- Covers the power cables on the back of a satellite's solar panel, near the hinge.
- Two cables of 3.5 mm run side by side, 4 mm apart, with their centres 7 mm off the panel.
- Measured from the panel's hinge edge, the cover may start at 5 mm and must end before a cable tie at 195 mm.
- Panel: 0.5 mm aluminium skin, painted like the cover, no threads here.
- When the panel is folded there is 50 mm free behind it.
- Space: vacuum, wide temperature swings, and charged particles, so no bare plastic and nothing left unearthed.
- No load but its own weight at launch.
- Eight a year.

It only has to shield two cables, so it can be very thin. I fold 0.5 mm aluminium into a hat section: laser-cut strip, four bends on the brake, 170 mm long. That runs from 10 to 180 mm and stays 15 mm short of the tie.

Inside, it is 25 mm wide and 11.5 high. The cables reach 8.75 mm off the panel, so they clear the roof by almost 3 mm, and they have nearly 9 mm to spare on each side, which means the run needn't be dead straight.

There are no threads in the skin, so the cover is bonded by two 12 mm feet, one along each side, with an adhesive that conducts and so earths it to the panel. Paint would break that path, so the undersides of the feet and the skin beneath them are masked before painting and bonded bare. Aluminium on aluminium grows alike, which spares the bond. I use 5052-H32, since it takes a 1 mm inside bend without cracking.

CAD program (CadQuery, mm):

```python
"""Short duct. x = 0 is its end toward the hinge, 10 mm from the panel's hinge edge; z = 0 is the panel's back, and z points away from it."""

import cadquery as cq

DUCT_W = 26
DUCT_H = 12
DUCT_FOOT = 12
DUCT_T = 0.5
DUCT_BEND = 1
SHORT_DUCT_L = 170
length = SHORT_DUCT_L

foot, outer, inner = DUCT_W / 2 + DUCT_FOOT, DUCT_W / 2, DUCT_W / 2 - DUCT_T

part = (
    cq.Workplane("YZ")
    .polyline([
        (-foot, 0), (-inner, 0), (-inner, DUCT_H - DUCT_T),
        (inner, DUCT_H - DUCT_T), (inner, 0), (foot, 0),
        (foot, DUCT_T), (outer, DUCT_T), (outer, DUCT_H),
        (-outer, DUCT_H), (-outer, DUCT_T), (-foot, DUCT_T),
    ])
    .close()
    .extrude(length)
)

# inside of the bends
part = (
    part.edges("|X")
    .filter(lambda e: abs(e.Center().y) < outer + 1 and DUCT_T / 2 < e.Center().z < DUCT_H - DUCT_T / 2)
    .fillet(DUCT_BEND)
)

# outside of the bends
part = (
    part.edges("|X")
    .filter(lambda e: abs(e.Center().y) < outer + 1 and not DUCT_T / 2 < e.Center().z < DUCT_H - DUCT_T / 2)
    .fillet(DUCT_BEND + DUCT_T)
)

result = part
```
